A small servo motor needs the pinion that drives its gear train. Measured from the motor's front face, its knurled 1.5 mm shaft ends at 3.4 mm and a fixed pilot rises to 1.0 mm. The driven wheel has 50 teeth of module 0.3 at 20°, shifted by -0.4, on an axis 9 mm away; its face runs from 2.1 to 3.1 mm, and the step must be 5:1. A fixed bridge passes over the shaft, with a tunnel 4.2 mm wide and its roof at 3.7 mm. The motor turns at up to 36,300 rpm on a full battery and gives at most 7.6 mN m, in grease. We need 1,500 a year.

A step of 5:1 on a 50-tooth wheel means 10 teeth, which would be undercut in standard form. A shift of +0.4 thickens their roots and cancels the wheel's shift, so the 9 mm centre distance stays. The tip circle becomes 3.84 mm and clears the tunnel by 0.18 mm a side.

The pinion is turned and hobbed from 42CrMo4, left at about 30 HRC so that the harder knurl can bite. The 1.45 mm bore gives 0.05 mm of press on the shaft and leaves 0.52 mm of steel under the tooth roots.

The load is light: 7.6 / 1.5 = 5 N at the pitch circle. Length is therefore set by grip. At 2 mm it is twice the wheel's face, ends flush with the shaft, and stays 0.4 mm above the pilot. Teeth run the full length, so the hob passes straight through.

The model, in CadQuery:

```python
"""Motor pinion. Its end toward the motor is at z = 0, which is 1.4 mm above the motor's front face."""

import math
import cadquery as cq


class Teeth:
    def __init__(self, module, count, shift, thinned, angle=20):
        self.module = module
        self.count = count
        self.shift = shift
        self.thinned = thinned  # half the mesh's backlash
        self.angle = angle

    @property
    def tip_d(self):
        return self.module * (self.count + 2 + 2 * self.shift)

    @property
    def root_d(self):
        return self.module * (self.count - 2.5 + 2 * self.shift)


SHIFT = 0.4
MOTOR_PINION = Teeth(0.3, 10, SHIFT, 0.03 / 2)
MOTOR_PINION_L = 2
MOTOR_PINION_BORE = 1.45


def polar(radius, angle):
    return radius * math.cos(angle), radius * math.sin(angle)


def flank(teeth, d):
    """Half the angle that an involute tooth takes up at diameter d."""
    pressure = math.radians(teeth.angle)
    pitch_d = teeth.module * teeth.count
    there = math.acos(min(1, pitch_d * math.cos(pressure) / d))
    thick = teeth.module * (math.pi / 2 + 2 * teeth.shift * math.tan(pressure)) - teeth.thinned
    return thick / pitch_d + math.tan(pressure) - pressure - math.tan(there) + there


def teeth_outline(teeth):
    """Spur teeth with rounded roots, the first on +x."""
    tip_d, root_d, pitch = teeth.tip_d, teeth.root_d, 2 * math.pi / teeth.count
    foot_d = root_d + 0.4 * teeth.module
    start_d = max(foot_d, teeth.module * teeth.count * math.cos(math.radians(teeth.angle)))
    start, middle, tip = [(d / 2, flank(teeth, d)) for d in (start_d, (start_d + tip_d) / 2, tip_d)]
    outline = cq.Workplane("XY").moveTo(*polar(foot_d / 2, -start[1]))
    for k in range(teeth.count):
        mid = k * pitch
        if start_d > foot_d:
            outline = outline.lineTo(*polar(start[0], mid - start[1]))
        outline = (
            outline
            .threePointArc(polar(middle[0], mid - middle[1]), polar(tip[0], mid - tip[1]))
            .threePointArc(polar(tip[0], mid), polar(tip[0], mid + tip[1]))
            .threePointArc(polar(middle[0], mid + middle[1]), polar(start[0], mid + start[1]))
        )
        if start_d > foot_d:
            outline = outline.lineTo(*polar(foot_d / 2, mid + start[1]))
        outline = outline.threePointArc(
            polar(root_d / 2, mid + pitch / 2), polar(foot_d / 2, mid + pitch - start[1])
        )
    return outline.close()


result = (
    teeth_outline(MOTOR_PINION)
    .extrude(MOTOR_PINION_L)
    .faces(">Z")
    .workplane()
    .hole(MOTOR_PINION_BORE)
)
```
